- A crossed roller bearing, 45 x 70 x 10 mm, carries the elbow of a small robot arm. This part keeps its outer ring in the housing.
- Datum: the ring's outer face. The aluminium housing's face lies 0.15 mm behind it and is 88 mm across.
- The housing has eight M4 threads, evenly spaced on a 79 mm circle.
- The outer ring's face runs from 60 to 70 mm across; the inner ring, up to 55 mm, turns.
- A boss of the moving arm, 55 mm across, passes through the middle.
- The moving arm leaves a room 89 mm across and 10 mm deep in front of the datum, screw heads included.
- Load: about 50 N m of tilt on the bearing when the robot swings.
- Coolant may reach the joint.
- Quantity: 1,500 a year.

The cap has to press on the ring and not on the housing. It is therefore a flat ring with no step: it lands on the bearing, and the 0.15 mm left at the housing gives the clamping force its travel. Liquid gasket fills that gap against coolant.

The 60 mm bore covers the whole face of the outer ring, stays 2.5 mm clear of the turning inner ring, and lets the arm's boss through. The outside is 88 mm, flush with the housing, so M4 heads 7 mm across lie fully on it.

Tilt pulls hardest on one screw, with 4 x 50 / (8 x 0.079) = 316 N, which is little for an M4. Between screws the ring must stay flat, so it is C45 steel, 5 mm thick. With 4 mm heads it stands 9 mm high in the 10 mm room.

It is turned in two chuckings, drilled on the mill and blackened.

The model, in build123d:

```python
"""J3 bearing cap."""

from collections import namedtuple
from math import cos, radians, sin, tan
from build123d import *

DRAFT = 1  # degrees


def top(z, x=0, y=0):
    return Plane((x, y, z), (1, 0, 0), (0, 0, 1))


def polar(r, angle):
    return r * cos(radians(angle)), r * sin(radians(angle))


def circle_of(count, pcd, start=0):
    return [polar(pcd / 2, start + 360 * k / count) for k in range(count)]


def outline(*corners):
    """A flat face through corners (u, v) or (u, v, radius)."""
    points = [c[:2] for c in corners]
    if sum(a[0] * b[1] - a[1] * b[0] for a, b in zip(points, points[1:] + points[:1])) < 0:
        points.reverse()
    with BuildSketch() as sketch:
        Polygon(*points, align=None)
        for u, v, *radius in corners:
            if radius and radius[0] > 0:
                fillet(sketch.vertices().sort_by_distance((u, v, 0))[0], radius[0])
    return sketch.face()


def oblong(u0, u1, v0, v1, r=0):
    return outline((u0, v0, r), (u1, v0, r), (u1, v1, r), (u0, v1, r))


def slab(face, plane, height, edge=0, draft=DRAFT):
    """The face drawn up from the plane with draft, its far edge rounded."""
    placed = plane * face
    with BuildPart() as body:
        extrude(placed if height > 0 else -placed, abs(height), taper=draft)
        if edge:
            fillet(body.faces().sort_by(Axis(plane.origin, plane.z_dir * height))[-1].edges(), edge)
    return body.part


PITCH = {3: 0.5, 4: 0.7, 5: 0.8, 6: 1, 8: 1.25, 10: 1.5, 12: 1.75, 16: 1}
CLEAR = {3: 3.4, 4: 4.5, 5: 5.5, 6: 6.6, 8: 9, 10: 11}
RUN_OUT = 2
LEAD_IN = 0.5
TAPER_ANGLE = 20
TAPER_ROUND = 0.5
Cut = namedtuple("Cut", "kind name face points d depth above through", defaults=(0, False))
Turned = namedtuple("Turned", "outside inside cuts grooves", defaults=((), (), ()))  # steps are (diameter, from z, to z), with a second diameter on a cone


def drilled(name, face, points, d, depth, above=0):
    return Cut("drill", name, face, points, d, depth, above, True)


def taper_side(cut):
    r, mouth = cut.d / 2, cut.d / 2 + cut.depth * tan(radians(TAPER_ANGLE))
    return [(mouth + 1, 1), (mouth + 1, 0), (mouth, 0, TAPER_ROUND), (r, -cut.depth, TAPER_ROUND), (r, -cut.depth - 1), (0, -cut.depth - 1)]


def cutter(cut):
    """The metal that one hole takes away."""
    r = cut.d / 2
    side = [(r, cut.above), (r, -cut.depth), (0, -cut.depth)]
    if cut.kind == "seat":
        side[:1] = [(r + LEAD_IN, 0), (r, -LEAD_IN)]
    elif cut.kind == "countersink":
        side[:1] = [(2 * r, 0), (r, -r)]
    elif cut.kind == "taper":
        side = taper_side(cut)
    elif cut.kind in ("tap", "ream") and not cut.through:
        core, low = (r - PITCH[cut.d] / 2, cut.depth + RUN_OUT * PITCH[cut.d]) if cut.kind == "tap" else (r - 0.1, cut.depth + 1)
        side[2:] = [(core, -cut.depth), (core, -low), (0, -low - core * tan(radians(20)))]
    with BuildPart() as tool:
        with BuildSketch(Plane.XZ):
            add(outline((0, cut.above), *side))
        revolve(axis=Axis.Z)
    return tool.part


def edge_cutter(cut):
    """The metal that the chamfer mill takes off an edge."""
    past = min(0.2, cut.d)
    foot, height = cut.face.offset(-cut.depth - past), cut.depth + past
    if cut.through:
        return slab(Face(cut.points.offset_2d(-past)), foot, height, draft=-45)
    with BuildPart() as ring:
        add(slab(Face(cut.points.offset_2d(past / 2)), foot, height, draft=0))
        add(slab(Face(cut.points.offset_2d(past)), foot, height, draft=45), mode=Mode.SUBTRACT)
    return ring.part


def groove_path(points):
    return Edge.make_line(*points) if len(points) == 2 else Edge.make_three_point_arc(*points)


def machine(cuts):
    """Cuts the features into the part that is being built."""
    for cut in cuts:
        if cut.kind in ("face", "pocket"):
            region = oblong(*cut.points) if cut.kind == "face" else outline(*cut.points)
            extrude(cut.face.offset(-cut.depth) * region, cut.depth + cut.above, mode=Mode.SUBTRACT)
        elif cut.kind == "groove":
            with BuildSketch(cut.face.offset(-cut.depth), mode=Mode.PRIVATE) as track:
                SlotArc(groove_path(cut.points), cut.d)
            extrude(track.sketch, cut.depth + cut.above, dir=cut.face.z_dir, mode=Mode.SUBTRACT)
        elif cut.kind == "break":
            add(edge_cutter(cut), mode=Mode.SUBTRACT)
        else:
            tool = cutter(cut)
            with Locations(*[cut.face.location * Pos(*p) for p in cut.points]):
                add(tool, mode=Mode.SUBTRACT)


def half_section(piece):
    """The corners (r, z) of a turned piece, up the outside and down the inside, with its square outer corners chamfered."""
    ends = lambda steps: [p for d, z0, z1, *cone in steps for p in ((d / 2, z0), ((cone or [d])[0] / 2, z1))]
    ring = ends(piece.outside) + ends(piece.inside or [(0, piece.outside[0][1], piece.outside[-1][2])])[::-1]
    ring = [Vector(p) for p, q in zip(ring, ring[1:] + ring[:1]) if p != q]
    corners = []
    for a, b, c in zip(ring[-1:] + ring, ring, ring[1:] + ring[:1]):
        into, out = (b - a).normalized(), (c - b).normalized()
        size = min(LEAD_IN, 0.3 * (b - a).length, 0.3 * (c - b).length)
        corners += [b - into * size, b + out * size] if b.X > 0 and into.cross(out).Z > 0.99 else [b]
    return [(round(p.X, 4), round(p.Y, 4)) for p in corners]


Gear = namedtuple("Gear", "od width pcd count screw pitch_d cup boss bore boss_pcd boss_screw hub hub_up shaft key")
GEAR_25 = Gear(85, 10, 75, 8, 4, 63.5, 21.8, 42, 20, 32, 6, 25, 5.2, 11, 4)
Motor = namedtuple("Motor", "frame pilot pcd screw flange shaft shaft_l seat key body brake coder socket_y")
MOTOR_200_BRAKED = Motor(60, 50, 70, 4, 7, 11, 25, 15, 4, 52, 26, 18, 0)
Drive = namedtuple("Drive", "gear motor bearing seal chamber cup_z cap_od cap_pcd cap_turn o_ring")
SMALL = Drive(GEAR_25, MOTOR_200_BRAKED, (45, 70, 10), (50, 65, 8), 65, 22, 88, 79, 0, (66, 1.5))
CAP_T = 5
J3_CAP = Turned([(SMALL.cap_od, -CAP_T, 0)], [(SMALL.bearing[1] - 10, -CAP_T, 0)], [drilled("screws", top(0), circle_of(8, SMALL.cap_pcd), CLEAR[4], CAP_T)])
piece = J3_CAP

with BuildPart() as part:
    with BuildSketch(Plane.XZ):
        add(outline(*half_section(piece)))
    revolve(axis=Axis.Z)
    for d, z0, z1 in piece.grooves:
        with BuildSketch(top(z0)):
            Circle(d / 2 + 3)
            Circle(d / 2, mode=Mode.SUBTRACT)
        extrude(amount=z1 - z0, mode=Mode.SUBTRACT)
    machine(piece.cuts)

result = part.part
```
